This is the load-bearing core of a prosthetic forearm, 500 a year: it takes 75 N at the hand, 397 mm from the elbow axis, into two 10 mm cross bars. With x along the forearm from the elbow axis and y forward of the forearm's centreline, the bars sit at (48, -7) and (72, -5) mm; two shell supports screw on at (93.5, -10), facing forward, and (186, -20.3), facing the hand; the shell's back is screwed on at (114, -30.9) and (150.9, -28.1). A circuit board with solder tails underneath stands at (118.6, -12.9) and (158.6, -14.7), and all these screws are M3.

Every interface lies in one plane, so the spine is a flat profile, milled from 10 mm thick 6061. That thickness takes M3 threads in its edges and gives the cross bars a 10 mm long bonded seat.

The weakest section lies just before the first shell support, where 75 N at about 310 mm gives 23 N m. The back edge slopes down from between the bars to the shell, which leaves the neck about 13 mm deep there: 23,000 / (10 × 13² / 6) = 82 MPa.

Flats at the two supports give them square seats. The board rests on two raised pads, 7 mm wide and 3 mm high, so its solder tails clear the metal. The rear edge follows the slope of the shell's back, and its screws pull the shell against a long face.

CAD program (OpenSCAD, mm):

```openscad
// Spine.

$fn = 96;

PITCH = 0.5;  // of an M3 thread
TAP_ROOM = 3;
SHORT_THREAD = 6.2;
SHELL_WALL = 2.2;
SHELL_ROWS = [  // x, back
    [-10, 36.2], [10, 36.0], [30, 35.8], [50, 35.6], [70, 35.3], [90, 35.0],
    [110, 34.1], [130, 32.7], [150, 31.1], [170, 29.3], [190, 27.3], [210, 25.2],
    [230, 24.3], [250, 24.0], [270, 23.8], [290, 23.6], [310, 23.4], [330, 23.2]];
REAR_SCREWS = [114, 151];
LAND_PROUD = 0.7;
LAND_TILT = 4.4;
BATTERY_AT = [140.5, 28.5];
BATTERY_TILT = 2.6;
TRAY = [80.4, 34.4, 20.7];
STANDOFFS = [-20, 20];
STANDOFF_LENGTH = 20;
CONTROL_BOARD = [72, 34, 1.6];
BOARD_LEVEL = -TRAY[2] - STANDOFF_LENGTH - CONTROL_BOARD[2];
CROSS_BARS = [[48, -7], [72, -5]];
CROSS_BAR_D = 10;
SPINE_T = 10;
SPINE_HEAD = 7.5;
SPINE_PAD = [7, 3];
SPINE_KNEE = [60, 20];  // x and radius of the bend from which its back slopes to the land
SPINE_FOOT = [-8, 52];  // where it lies on the land, from the first shell screw
SPINE_TOE = 1.2;  // how far its nose stands off
SPINE_SHELF = [87.5, 97.5, -10];  // flats for the bulkheads: from x, to x, y
SPINE_NOSE = [180.3, 186, -14.5];
REAR_BULKHEAD = [90, 7];
FRONT_SCREW_Y = -20.3;

LAND_AT = [REAR_SCREWS[0], SHELL_WALL + LAND_PROUD - lookup(REAR_SCREWS[0], SHELL_ROWS)];
eps = 0.5;

function polar(radius, angle, centre) =
    [centre.x + radius * cos(angle), centre.y + radius * sin(angle)];

function heading(a, b) = atan2(b.y - a.y, b.x - a.x);

function full_turn(angle) = angle - 360 * floor(angle / 360);

// The wheels [x, y, radius] that round the inner corners [x, y, radius] of a line; negative where it turns right.
function bends(corners) = [
    for (i = [1 : len(corners) - 2])
        let (a = corners[i - 1], b = corners[i], c = corners[i + 1],
             turn = full_turn(heading(b, c) - heading(a, b) + 180) - 180,
             radius = sign(turn) * b[2],
             centre = polar(radius / cos(turn / 2), heading(a, b) + 90 + turn / 2, b))
        [centre.x, centre.y, radius]
];

// The outline of a belt led anticlockwise round wheels [x, y, radius]: negative for a hollow, 0 for a corner.
function belt(wheels) =
    let (n = len(wheels),
         ways = [for (i = [0 : n - 1])
             let (a = wheels[i], b = wheels[(i + 1) % n])
             heading(a, b) - asin((b[2] - a[2]) / norm([b.x - a.x, b.y - a.y]))])
    [for (i = [0 : n - 1])
        let (a = wheels[i], before = ways[(i + n - 1) % n], way = ways[i],
             turn = a[2] > 0 ? full_turn(way - before) : -full_turn(before - way),
             steps = a[2] == 0 ? 0 : ceil(abs(turn) / 360 * $fn))
        for (k = [0 : steps])
            polar(a[2], before + turn * k / max(steps, 1) - 90, a)];

// A wheel at x, y in a tilted frame.
function placed(at, tilt, x, y, radius = 0) =
    [at.x + x * cos(tilt) - y * sin(tilt), at.y + x * sin(tilt) + y * cos(tilt), radius];

function on_land(x, radius = 0) = placed(LAND_AT, LAND_TILT, x, 0, radius);

function on_board(x, z, radius = 0) = placed(BATTERY_AT, -BATTERY_TILT, x, BOARD_LEVEL + z, radius);

// A hole down from z = 0, over its pilot hole and the drill's point.
module blind(d, depth, pilot, deeper) {
    bottom = -depth - deeper;
    rotate_extrude()
        polygon([[0, eps], [d / 2, eps], [d / 2, -depth], [pilot / 2, -depth],
                 [pilot / 2, bottom], [0, bottom - 0.3 * pilot]]);
}

module tapped(d, depth) {
    blind(d, depth, d - PITCH, TAP_ROOM * PITCH);
}

module spine_outline() {
    half = SPINE_PAD[0] / 2;
    high = SPINE_PAD[1];
    rear_bar = CROSS_BARS[0];
    front_bar = CROSS_BARS[1];
    end = SPINE_NOSE[1];

    toe = [end, LAND_AT.y + (end - REAR_SCREWS[0]) * tan(LAND_TILT) + SPINE_TOE, 0];
    foot = [
        [rear_bar.x, rear_bar.y - SPINE_HEAD, 0],
        [SPINE_KNEE[0], front_bar.y - SPINE_HEAD, SPINE_KNEE[1]],
        on_land(SPINE_FOOT[0], 8),
        on_land(SPINE_FOOT[1])
    ];
    pads = [
        for (x = [STANDOFFS[1], STANDOFFS[0]])
            each [
                on_board(x + half + high, -0.01, -high),
                on_board(x + half, 0),
                on_board(x - half, 0),
                on_board(x - half - high, -0.01, -high)
            ]
    ];
    front = on_board(CONTROL_BOARD[0] / 2 + 2, -0.01, -high);
    rear = on_board(-CONTROL_BOARD[0] / 2 - 2, -0.01, -high);
    neck = [
        [SPINE_SHELF[1], SPINE_SHELF[2], 0],
        [SPINE_SHELF[0], SPINE_SHELF[2], 5],
        [front_bar.x + 6, front_bar.y + 5, 0]
    ];

    polygon(belt(concat(
        [[rear_bar.x, rear_bar.y, SPINE_HEAD]],
        bends(foot),
        [foot[3], toe, [end, SPINE_NOSE[2], 0], [SPINE_NOSE[0], SPINE_NOSE[2], 0], front],
        pads,
        [rear, neck[0]],
        bends(neck),
        [[front_bar.x, front_bar.y, SPINE_HEAD]]
    )));
}

difference() {
    linear_extrude(SPINE_T, center = true)
        spine_outline();

    // cross bars
    for (at = CROSS_BARS)
        translate(at)
            cylinder(d = CROSS_BAR_D, h = SPINE_T + 2 * eps, center = true);

    // shell screws
    translate(LAND_AT)
        rotate([0, 0, LAND_TILT])
            for (x = REAR_SCREWS)
                translate([x - REAR_SCREWS[0], 0])
                    rotate([90, 0, 0])
                        tapped(3, SHORT_THREAD);

    // standoffs
    translate(BATTERY_AT)
        rotate([0, 0, -BATTERY_TILT])
            for (x = STANDOFFS)
                translate([x, BOARD_LEVEL])
                    rotate([-90, 0, 0])
                        tapped(3, SHORT_THREAD);

    // bulkheads
    translate([REAR_BULKHEAD[0] + REAR_BULKHEAD[1] / 2, SPINE_SHELF[2]])
        rotate([-90, 0, 0])  // turns a hole's z to +Y, forward
            tapped(3, SHORT_THREAD);
    translate([SPINE_NOSE[1], FRONT_SCREW_Y])
        rotate([0, 90, 0])  // turns a hole's z to +X, toward the hand
            tapped(3, SHORT_THREAD);
}
```
